Tilting this plate from about 1 to 16 degrees sets the flow of a piston pump. Sizes are from the point where the tilting axis crosses the shaft's axis, with the plate square to the shaft.

- A hardened ring, 131.8 mm across and 6 thick, carries the piston shoes. Its back lies at 19 mm and must be centred.
- Behind is a cradle of R60 about the tilting axis. Guide pins limit the plate at 61.5 mm to each side.
- Oil pockets in the cradle, 20 mm wide and 32 long, are centred 47 mm to each side and 12 mm above the tilting axis, and must stay covered.
- The shaft, 38.8 mm, passes through.
- A servo ball works in a bush, 26.04 mm outside and 13 long, standing 77 to 90 mm above the tilting axis. The slot there reaches 23 mm to one side of the middle and 33 mm to the other.
- Loads: up to 62 kN on one side of the cradle; 26 kN at the ball.
- 2,400 a year.

Two rockers, an arm and a plate in one piece suit a casting. At 2,400 a year a sand pattern pays; ductile GJS-600 takes the bending in the arm. The rockers are ground together and nitrided.

Each rocker starts 28 mm wide, 33 to 61 mm from the middle. It covers the oil pocket and stays inside the guide pins. Its arc is R59.98 and reaches up to 46 degrees each way. The 62 kN falls on one side, so a rib across the back, above the shaft, keeps the rockers square to the cradle.

The 64 mm centre hole sits 3 mm below the axis. At full tilt the shaft crosses the plate's back 10 mm low, and this offset leaves about 5 mm clear.

Four lugs centre the shoe ring but stop 2 mm short of its running face. The arm is about 40 mm wide, 3 mm clear of the slot's nearer side, and is bored 26 mm for the bush.

The model, in CadQuery:

```python
"""Swash plate. X is the tilting axis, Y points up along the arm, and Z runs along the shaft toward the cradle."""

import math
import cadquery as cq

DRAFT = 1.2
PLAY = 0.04
SOLE = 13
SHOE_PLATE_R, SHOE_PLATE_T, SWASH_R, SWASH_HOLE_R, SWASH_BACK, LUG_H = 66, 6, 70, 32, 35, 4
SWASH_FACE = SOLE + SHOE_PLATE_T
SWASH_HOLE_DROP = 3  # clears the shaft at full tilt
CRADLE_R, ROCKER_ARC, ROCKER_X = 60, 46, (33, 61)
ARM_R = 19
ARM_H = (77, 90)
ARM_BACK = 40
TILT_BUSH_D = 26


def polar(r, angle):
    return r * math.cos(math.radians(angle)), r * math.sin(math.radians(angle))


SWASH_RIM = SWASH_FACE + 9  # the parting


def swash_casting():
    casting = (
        cq.Workplane("XZ")
        .polyline([(0, SWASH_FACE - 3), (SHOE_PLATE_R - 1, SWASH_FACE - 3), (SHOE_PLATE_R - 0.5, SWASH_FACE), (SWASH_R - 0.3, SWASH_FACE),
                   (SWASH_R, SWASH_RIM), (50, SWASH_BACK), (0, SWASH_BACK)])
        .close()
        .revolve(360, (0, 0, 0), (0, 1, 0))
    )

    lug = (
        cq.Workplane("XZ")
        .polyline([(SHOE_PLATE_R - 3, SWASH_FACE + 1), (SWASH_R - 0.5, SWASH_FACE + 1),
                   (SWASH_R - 1, SWASH_FACE - LUG_H), (SHOE_PLATE_R - 2, SWASH_FACE - LUG_H)])
        .close()
        .revolve(36, (0, 0, 0), (0, 1, 0))
    )
    for k in range(4):  # lugs centre the shoe plate
        casting = casting.union(lug.rotate((0, 0, 0), (0, 0, 1), 27 + 90 * k))

    rocker_r = CRADLE_R - PLAY / 2
    u, h = polar(rocker_r, ROCKER_ARC)
    rocker_sides = (
        cq.Workplane("XY", origin=(0, 0, SWASH_RIM))
        .pushPoints([(-sum(ROCKER_X) / 2, 0), (sum(ROCKER_X) / 2, 0)])
        .rect(ROCKER_X[1] - ROCKER_X[0], 2 * SWASH_R)
        .extrude(CRADLE_R, taper=DRAFT)
    )
    rockers = (
        cq.Workplane("YZ")
        .moveTo(-h - 1, SWASH_RIM)
        .lineTo(h + 1, SWASH_RIM)
        .lineTo(h, u)
        .threePointArc((0, rocker_r), (-h, u))
        .close()
        .extrude(SWASH_R, both=True)
        .intersect(rocker_sides)
        .intersect(cq.Workplane(obj=cq.Solid.makeCone(SWASH_R - 0.5, SWASH_R - 3, 40, cq.Vector(0, 0, SWASH_RIM))))
    )

    # a rib above the shaft keeps the rockers square to the cradle
    rib = (
        cq.Workplane("YZ")
        .moveTo(10, SWASH_RIM)
        .lineTo(52, SWASH_RIM)
        .radiusArc((36, 47), -59)  # stays inside the rockers' radius
        .lineTo(11, 47)
        .close()
        .extrude(ROCKER_X[0] + 1, both=True)
        .cut(cq.Workplane(obj=cq.Solid.makeCone(SWASH_HOLE_R + 1, SWASH_HOLE_R + 2, 20, cq.Vector(0, -SWASH_HOLE_DROP, SWASH_BACK))))
    )

    # the arm
    side = [(60, SWASH_FACE), (ARM_H[0] - 0.5, SWASH_FACE), (ARM_H[0] + 1, -ARM_R), (ARM_H[1] + 2, -ARM_R),
            (ARM_H[1] + 3, SWASH_RIM), (ARM_H[0], ARM_BACK), (55, ARM_BACK), (40, SWASH_BACK - 1)]
    tongue = (
        cq.Workplane("XZ")
        .moveTo(ARM_R, 0)
        .lineTo(ARM_R + 1, SWASH_RIM)
        .lineTo(ARM_R, SWASH_BACK)
        .lineTo(-ARM_R, SWASH_BACK)
        .lineTo(-ARM_R - 1, SWASH_RIM)
        .lineTo(-ARM_R, 0)
        .threePointArc((0, -ARM_R), (ARM_R, 0))
        .close()
        .extrude(-2 * SWASH_R)
    )
    arm = (
        cq.Workplane("YZ")
        .polyline(side)
        .close()
        .extrude(SWASH_R, both=True)
        .edges(cq.selectors.NearestToPointSelector((0, *side[1])))
        .fillet(5)
        .intersect(tongue)
    )

    return casting.union(rockers).union(rib).union(arm)


arm_face = cq.Workplane("XZ", origin=(0, ARM_H[1], 0))

result = (
    swash_casting()
    .cut(arm_face.rect(4 * SWASH_R, 4 * SWASH_R).extrude(-20))
    .cut(cq.Workplane("XY").circle(SHOE_PLATE_R).extrude(SWASH_FACE))
    .cut(cq.Workplane("XY", origin=(0, -SWASH_HOLE_DROP, 0)).circle(SWASH_HOLE_R).extrude(2 * SWASH_BACK))
    .cut(arm_face.circle(TILT_BUSH_D / 2).extrude(ARM_H[1] - ARM_H[0] + 1))
)
```
